Needed: the piece that joins a robot arm's cast foot to a welded floor frame. 1,000 a year.

Positions are from the centre of its top face, x to the front.

1. The foot measures 334 mm along x by 309 mm and is 15 mm thick under its bolts. Four M16 bolts with 3 mm washers stand at x ±130, y ±130.
2. Two 10 mm pins at x 152, y ±92 locate the foot. They are pressed in, and stand 12 mm out of the top face.
3. Below lie steel channels, 88.9 mm wide, in two crossing pairs 280 mm between centres. They are welded on and cover the bolt positions from below, so no nut can be reached.
4. The arm's tipping moment reaches 1,600 N m.
5. Welding must not spoil the hole positions.
6. The rim is within reach of hands.

With no access from below, the bolts must find their threads in the plate itself, and that sets its thickness. At 19.05 mm, an M16 × 35 bolt through foot and washer engages 17 mm, just over one diameter, and ends 2 mm short of the channels. The load is mild: 1,600 N m over two bolts at 260 mm is 3.1 kN each.

The outline of 340 × 320 mm shows a narrow border round the foot, except at the back, where the base's terminal box overhangs it, and leaves 18 mm from the pins' centres to the edge. Corners are rounded to 10 mm, and the top edge is broken by 0.4 mm.

S235 welds to the channels without preheating. A laser cuts the blank. The threads and the 9.97 mm pin holes, 12 mm deep, are made in a jig after welding, so distortion can't shift them. For the threads, the drill goes on through the channels' 6.35 mm backs and the tap follows at least 4 mm into them; if they stopped at the plate's underside, the last turns would be incomplete and the bolts could jam before they clamp the foot.

The part in build123d (millimetres):

```python
"""Mounting plate. z = 0 is its underside; the top face, from which the brief measures, is at z = PLATE_T."""

from types import SimpleNamespace as Sizes
from build123d import *

EDGE_BREAK = 0.4
PLAY = 0.03  # a pin hole is this much under its pin, which is pressed in
PITCH = {3: 0.5, 4: 0.7, 5: 0.8, 6: 1, 8: 1.25, 10: 1.5, 12: 1.75, 16: 2}


def corners(width, height, x=0, y=0):
    return [(x + i * width / 2, y + j * height / 2) for i, j in ((1, 1), (-1, 1), (-1, -1), (1, -1))]


PLATE_L, PLATE_W, PLATE_T, PLATE_R = 340, 320, 19.05, 10
BASE_BOLTS, BASE_DOWELS, DOWEL_D, DOWEL_DEPTH = corners(260, 260), [(152, 92), (152, -92)], 10, 12


def facing(side, x=0, y=0, z=0):
    """A work plane through a point that looks along "+X", "-Y" and so on."""
    normal = [int(side[0] + "1") * (side[1] == axis) for axis in "XYZ"]
    return Plane((x, y, z), x_dir=(0, 1, 0) if side[1] == "X" else (1, 0, 0), z_dir=normal)


def turned(profile, plane=Plane.XY):
    """The solid of a half section, given as (radius, height), about the plane's normal."""
    with BuildPart(mode=Mode.PRIVATE) as solid:
        with BuildSketch(Plane.XZ):
            Polygon(*profile, align=None)
        revolve(axis=Axis.Z)
    return solid.part.solid() if plane == Plane.XY else solid.part.solid().moved(plane.location)


def ring(inner, outer, low, high, plane=Plane.XY):
    return turned([(inner / 2, low), (outer / 2, low), (outer / 2, high), (inner / 2, high)], plane)


def hole(kind, name, plane, spots, d, depth, stock=0, core=0, lead=0, pitch=0):
    """A round machined feature: depth below the plane, stock of metal above it, the diameter that is already open, the lead-in chamfer."""
    return Sizes(kind=kind, name=name, plane=plane, spots=spots, d=d, depth=depth, stock=stock, core=core, lead=lead, pitch=pitch)


def reamed(name, plane, spots, d, depth, stock=0):
    return hole("ream", name, plane, spots, d, depth, stock)


def tapped(name, plane, spots, d, depth, pitch=0):
    return hole("tap", name, plane, spots, d, depth, pitch=pitch or PITCH[d])


def tap_drill(cut):
    """Diameter and depth of the hole that is drilled for a thread."""
    return round(cut.d - cut.pitch + 0.01, 1), cut.depth + 2 * cut.pitch


def machine(cuts):
    """Takes machined features out of the part that is being built."""
    tools = []
    for cut in cuts:
        if cut.kind in ("face", "pocket"):
            with BuildSketch(cut.plane, mode=Mode.PRIVATE) as outline:
                RectangleRounded(cut.width, cut.height, cut.radius)
            tools.append(Solid.extrude(outline.sketch.face(), cut.plane.z_dir * cut.stock))
            continue
        if cut.kind == "spigot":
            tools.append(ring(cut.d, cut.core, -cut.depth, 0, cut.plane))
            continue
        r = cut.d / 2
        mouth = [(r + cut.lead, 0), (r, -cut.lead)] if cut.lead else [(r, cut.stock)]
        floor = [(r, -cut.depth), (0, -cut.depth)]
        if cut.kind == "tap":
            core, deep = tap_drill(cut)
            floor = [(r, -cut.depth), (core / 2, -cut.depth), (core / 2, -deep), (0, -deep)]
        tool = turned([(0, cut.stock), *mouth, *floor])
        tools += [tool.moved(cut.plane.location * Pos(x, y)) for x, y in cut.spots]
    add(tools, mode=Mode.SUBTRACT)


def mounting_plate_cuts():
    top = facing("+Z", z=PLATE_T)
    return [tapped("base threads", top, BASE_BOLTS, 16, PLATE_T + 4), reamed("dowel holes", top, BASE_DOWELS, DOWEL_D - PLAY, DOWEL_DEPTH)]


def mounting_plate_blank():
    with BuildSketch(mode=Mode.PRIVATE) as blank:
        RectangleRounded(PLATE_L, PLATE_W, PLATE_R)
    return blank.sketch


with BuildPart() as plate:
    extrude(mounting_plate_blank(), amount=PLATE_T)
    chamfer(plate.edges().group_by(Axis.Z)[-1], EDGE_BREAK)
    machine(mounting_plate_cuts())

result = plate.part
```
